- Carries a bellows feedthrough on a vacuum chamber wall and closes the port. Heights run inward from its outer, air-side face.
- Wall: flat, 60 mm port, four M6 tapped holes on a 76 mm square. The seal is an O-ring, 74.6 mm inside, 5.7 mm cord.
- Bellows: its end ring, 52 mm outside and 26 mm inside, of 0.13 mm stainless 304 foil with ripples 0.5 mm high, is edge-welded on at 25.5 mm.
- Guide tube: 26.05 mm foot, pressed in from the chamber side between 5 and 25 mm. It brings 651 N inward, 415 N outward and 20 Nm.
- A bush with an M20 thread must pass in from the air side.
- Footprint within 110 mm square.
- Chamber at 1e-7 mbar, nitrogen or argon, 120 °C bake.
- 300 a year.

The weld and the vacuum settle the material: 304, like the foil. I turn it from a round blank and mill four flats, which gives a 100 mm square with corners on a 125 mm circle.

The plate is 11 mm thick. A groove 76 to 92 mm across and 4.3 mm deep squeezes the cord by 25% and leaves 6.7 mm of metal. Air pressure pushes the ring inward, so the inner wall holds it, slightly stretched.

A 56 mm neck clears the port by 2 mm all round and gives depth for the tube's 26 mm seat without a thicker plate. The seat stops at 5 mm, where a ledge round the 20.2 mm bore locates the tube and still lets the M20 thread through.

At the top, a 52 mm collar ends in a lip 0.45 mm thick with a 1 mm relief groove behind it, so lip and foil melt alike. A 0.5 mm dish clears the ripples. The screws get 7 mm holes.

CAD program (CadQuery, mm):

```python
"""Flange."""

import cadquery as cq

EDGE = 0.3  # broken edges
CHAMFER = 0.5
FLANGE_W = 100
FLANGE_D = 125  # turned circle that rounds the corners
FLANGE_T = 11
BOLT_PITCH = 76
BOLT_D = 7  # ISO 273 coarse clearance for M6
BORE_D = 20.2  # passes the guide bush's thread
SEAL_ID = 76  # takes the host's O-ring JIS B 2401 P75, 74.6 x 5.7
SEAL_OD = 92
SEAL_DEPTH = 4.3  # 21 to 26% squeeze
NECK_D = 56  # passes the wall's 60 mm port
NECK_H = 10.5
NECK_FILLET = 0.8
COLLAR_H = 4
LIP_T = 0.45  # melts together with the foil
RELIEF_W = 1
RELIEF_DEPTH = 1
DISH_D, DISH_DEPTH = 48, 0.5  # clears the ripples of the end diaphragm
BELLOWS_OD = 52
TUBE_AT = 5
TUBE_SEAT_D = 26  # H7, in the flange
FLANGE_H = FLANGE_T + NECK_H + COLLAR_H
FOOT_L = FLANGE_H - DISH_DEPTH - TUBE_AT


def rims(part, d, height):
    """Edges of diameter d round the axis at this height."""
    return part.edges("%CIRCLE").filter(
        lambda e: abs(2 * e.radius() - d) < 1e-4
        and (e.Center() - cq.Vector(0, 0, height)).Length < 1e-4
    )


def weld_neck(height):
    """A neck with its collar; a relief groove frees the lip that the bellows is welded to."""
    collar = cq.Workplane("XY").circle(BELLOWS_OD / 2).extrude(height + COLLAR_H)
    relief = (
        cq.Workplane("XY", origin=(0, 0, height + COLLAR_H - LIP_T))
        .circle(BELLOWS_OD / 2)
        .circle(BELLOWS_OD / 2 - RELIEF_DEPTH)
        .extrude(-RELIEF_W)
    )
    dish = (
        cq.Workplane("XY", origin=(0, 0, height + COLLAR_H))
        .circle(DISH_D / 2)
        .extrude(-DISH_DEPTH)
    )
    return (
        cq.Workplane("XY")
        .circle(NECK_D / 2)
        .extrude(height)
        .faces(">Z")
        .edges()
        .chamfer(CHAMFER)
        .union(collar)
        .cut(relief)
        .cut(dish)
    )


seal_groove = (
    cq.Workplane("XY", origin=(0, 0, FLANGE_T))
    .circle(SEAL_OD / 2)
    .circle(SEAL_ID / 2)
    .extrude(-SEAL_DEPTH)
)
flange = (
    cq.Workplane("XY")
    .rect(FLANGE_W, FLANGE_W)
    .extrude(FLANGE_T)
    .intersect(cq.Workplane("XY").circle(FLANGE_D / 2).extrude(FLANGE_T))
    .cut(seal_groove)
    .faces("<Z or >Z")
    .edges()
    .chamfer(EDGE)
    .union(weld_neck(FLANGE_T + NECK_H))
)
flange = rims(flange, NECK_D, FLANGE_T).fillet(NECK_FILLET)

flange = flange.cut(cq.Workplane("XY").circle(BORE_D / 2).extrude(FLANGE_H))
flange = rims(flange, BORE_D, 0).chamfer(EDGE)

flange = flange.cut(
    cq.Workplane("XY", origin=(0, 0, TUBE_AT)).circle(TUBE_SEAT_D / 2).extrude(FOOT_L)
)
flange = rims(flange, TUBE_SEAT_D, TUBE_AT + FOOT_L).chamfer(EDGE)

bolt_holes = (
    cq.Workplane("XY")
    .rarray(BOLT_PITCH, BOLT_PITCH, 2, 2)
    .circle(BOLT_D / 2)
    .extrude(FLANGE_T)
)
result = (
    flange.cut(bolt_holes)
    .edges("%CIRCLE")
    .filter(lambda e: abs(2 * e.radius() - BOLT_D) < 1e-4)
    .chamfer(CHAMFER)
)
```
